Inside a rover's telescopic spine, a lead screw runs in two 608 bearings at the bottom of a 22 mm bore, and when the screw pushes, their outer rings must be held against up to 615 N. The bore is open for 34 mm beyond the bearings and is then closed by a flat motor plate, which can take the thrust and has a 16 mm centre hole and, 13 mm from the axis, four M3 screws sunk flush in 6.7 mm countersinks; within that length an M8 lock nut, 15 mm over its corners, and a 14 mm shaft coupling turn with the screw. The space is dry and closed, and the yearly need is four.

The thrust has to pass round the turning nut and coupling, from the bearing's outer ring to the motor plate. A plain tube does that, with no ring groove in the bore.

Its length is the full 34 mm, so the motor plate shuts it in against the bearings. Each 608 may be 0.12 mm narrow, which would let the pair float by 0.24 mm, so I part the sleeve off at 34.5 mm, measure the depth over the fitted bearings and face it to stand flush to 0.02 mm proud. The outside is 21.9 mm, a loose 0.1 mm fit in the bore, so it slides in by hand. The 19 mm bore leaves 2 mm all round the nut's corners and keeps the end face on the outer ring.

The wall is then 1.45 mm thick, with an area of 93 mm². At 615 N that is 6.6 MPa, and about 11 MPa on the chamfered end face at the bearing. At the motor plate the countersinks take 11 of that face's 55 mm², which makes 14 MPa, so 6061 aluminium is strong enough and light. I turn it from bar and break the edges by 0.3 mm, which clears the corners at the bearing.

The part in OpenSCAD (millimetres):

```openscad
// Thrust sleeve.

$fn = 96;

THRUST_SEAT = 22;
BLOCK_TO = 34;

function bush_section(bore, outside, length, edge) =
    let (a = bore / 2, b = outside / 2, c = edge)
    [
        [a, edge], [a + edge, 0], [b - c, 0], [b, c],
        [b, length - c], [b - c, length], [a + edge, length], [a, length - edge]
    ];

THRUST_SLEEVE = bush_section(19, THRUST_SEAT - 0.1, BLOCK_TO, 0.3);

rotate_extrude()
    polygon(THRUST_SLEEVE);
```
